- Needed: 500 a year, for the right flank of a drone's fuselage.
- The job is to smooth the airflow over the corner where a hinge block stands out from the flat side wall.
- Datum: the wall's outer face at its rear edge, level with the block's flat top. That top runs 60 mm forward and 41 mm outward.
- The wall has two 3.1 mm holes: one 36 mm forward and 12.5 mm up, where it is 2.8 mm thick, the other 20 mm forward and 56.5 mm up, where it is 2.3 mm thick.
- A finger recess for pulling out the battery starts 9 mm forward of the datum and runs to the rear edge, from 37.5 to 58.5 mm up. It must stay open.
- A cover screw 14 mm forward and 79.5 mm up must stay within reach of a driver.
- Loads are only airflow and handling. Rain and sun, -20 to 50 °C.

Nothing here carries load, so the fairing should be light and follow the air. I make it a hollow PC-ABS moulding with 1.6 mm walls, open toward the fuselage. Every side leans inward as it leaves the wall, which gives the mould its draft.

It stands 9.7 mm proud at the foot. The front slopes back at roughly 45°, and the outer face leans in by about 6° toward the top. The foot stops 0.2 mm above the hinge block, so the block does not lift it off the wall. The top ends about 9 mm below the cover screw's axis.

Two 2.9 mm pegs enter the wall's holes and place the piece while its sealant sets. They reach 2 mm in, no further than the wall's inner face. The rear edge is cut away at the finger recess, so a gloved finger still reaches the battery.

That cut also opens the hollow to rain, which without a drain would stand up to 36 mm deep on the foot. So the rear wall has a drain notch in its rim, 3 mm high and 3 mm deep, level with the foot's inner face; the sealant must leave it free.

CAD program (build123d, mm):

```python
"""Right fairing.

x runs toward the tail, y outward to the right and z up; the brief's datum lies at (108, 54.5, 115.5).
"""

import math
from build123d import *

WALL = 2.0
DEEP_DRAFT = 0.55
HALF, CHINE, SEAM = 54.5, 87, 208
TAIL_X = 108
FINGER_NOTCH = (99, 153, 174)
FAIRING_PEGS = [(72, 128), (88, 172)]
FAIRING_WALL = 1.6
FAIRING_DRAIN = (3, 3)  # height and depth of the notch in the rear wall's rim
REAR = dict(pivot=(92, 87, 100), sweep=35, offset=13, reach=248, dihedral=0, step=12, fold=125, rivet=-1)
CLEVIS_GAP, CLEVIS_T = 22, 4.5
CLEVIS_H = CLEVIS_GAP + 2 * CLEVIS_T
CLEVIS = [(48, 54.7, 0.5), (87, 96, 8), (98, 96, 8)]
CLEVIS_TOP = REAR["pivot"][2] + CLEVIS_H / 2


def tan(degrees):
    return math.tan(math.radians(degrees))


def outline(points, radius=0):
    """A polygon; a point's third number is the radius of its corner."""
    with BuildSketch() as sketch:
        with BuildLine():
            Polyline(*[tuple(p[:2]) for p in points], close=True)
        make_face()
        for p in points:
            if r := (p[2] if len(p) > 2 else radius):
                fillet(sketch.vertices().sort_by_distance((*p[:2], 0))[0], r)
    return sketch.face()


def inset(points, by):
    """The polygon with each side moved inward; by is one size, or one for each side."""
    spots = [Vector(*p[:2]) for p in points]
    sides = [(b - a).normalized() for a, b in zip(spots, spots[1:] + spots[:1])]
    turn = math.copysign(1, sum(a.cross(b).Z for a, b in zip(spots, spots[1:] + spots[:1])))
    by = by if isinstance(by, list) else [by] * len(spots)
    moved = [p + (sides[i] * by[i - 1] - sides[i - 1] * by[i]) * (turn / sides[i - 1].cross(sides[i]).Z) for i, p in enumerate(spots)]
    return [(m.X, m.Y, *p[2:]) for m, p in zip(moved, points)]


def rounded(width, height, radius, at=(0, 0)):
    return outline([(at[0] + i * width / 2, at[1] + j * height / 2) for i, j in ((-1, -1), (1, -1), (1, 1), (-1, 1))], radius)


def level(z):
    return Plane.XY.offset(z)


def flank(y):
    """Sketch coordinates are x and z."""
    return Plane.XZ.offset(-y)


def prism(face, plane, start, end):
    """The sketch extruded between two levels or flanks."""
    return Solid.extrude(plane(start) * face, plane(end).origin - plane(start).origin)


def lofted(plane, sections, ruled=True):
    """A loft through (place, sketch) pairs."""
    return Solid.make_loft([(plane(place) * face).outer_wire() for place, face in sections], ruled)


def block(x, y, z):
    return prism(outline([(x[0], y[0]), (x[1], y[0]), (x[1], y[1]), (x[0], y[1])]), level, *z)


def peg(at, way, diameter, length, draft=0.0):
    """A boss or a hole from a point along a way; draft widens it as it goes."""
    plane = Plane(Vector(at), z_dir=Vector(way))
    if draft:
        return Solid.make_cone(diameter / 2, diameter / 2 + length * tan(draft), length, plane)
    return Solid.make_cylinder(diameter / 2, length, plane)


def cut(shapes):
    add(shapes, mode=Mode.SUBTRACT)


LEFT = (0, -1, 0)


def finger_notch(s):
    x, low, high = FINGER_NOTCH
    return lofted(flank, [(s * y, rounded(30 + grow, high - low + grow, 3, (x + 15, (low + high) / 2))) for y, grow in ((HALF - 3.3, 0), (HALF + 12, 0.5))])


def drain_notch(s):
    """It lets out the rain that enters at the finger recess, and narrows outward for the mould; keep it free of sealant."""
    high, deep = FAIRING_DRAIN
    middle = (TAIL_X - 3, CLEVIS_TOP + 0.2 + FAIRING_WALL + high / 2)
    return lofted(flank, [(s * y, rounded(6 + grow, high + grow, 0, middle)) for y, grow in ((HALF - 1, 0.3), (HALF + deep, 0))])


def fairing_skin(side, wall=0.0):
    foot = CLEVIS_TOP + 0.2
    base = [(CLEVIS[0][0], foot), (49, 134), (75, 184), (TAIL_X - 3, 187), (TAIL_X - 3, foot)]
    with BuildPart() as skin:
        add(lofted(flank, [(side * y, outline(inset(base, by))) for y, by in ((HALF, [1.4 * wall] * 2 + [wall] * 3),
                                                                             (HALF + 11, [10.4 + 1.4 * wall] * 2 + [3 + wall, 1 + wall, 0.4 + wall]))]))
        split(bisect_by=Plane((0, side * (HALF + 9.7 - wall), foot), z_dir=(0, side, 0.1)), keep=Keep.BOTTOM)
    return skin.part


def make_left_fairing():
    with BuildPart() as fairing:
        add(fairing_skin(-1))
        cut(fairing_skin(-1, FAIRING_WALL))
        fillet([edge for edge in fairing.edges(Select.LAST) if edge.center().Y < -HALF - 0.1], FAIRING_WALL / 2)
        cut(finger_notch(-1))
        cut(drain_notch(-1))
        add([peg((x, WALL - HALF, z), LEFT, 2.9, 14, DEEP_DRAFT) & (fairing_skin(-1, FAIRING_WALL / 2) + block((0, TAIL_X), (-HALF, 0), (CHINE, SEAM))) for x, z in FAIRING_PEGS])
    return fairing.part


with BuildPart() as fairing:
    mirror(make_left_fairing(), Plane.XZ)

result = fairing.part
```
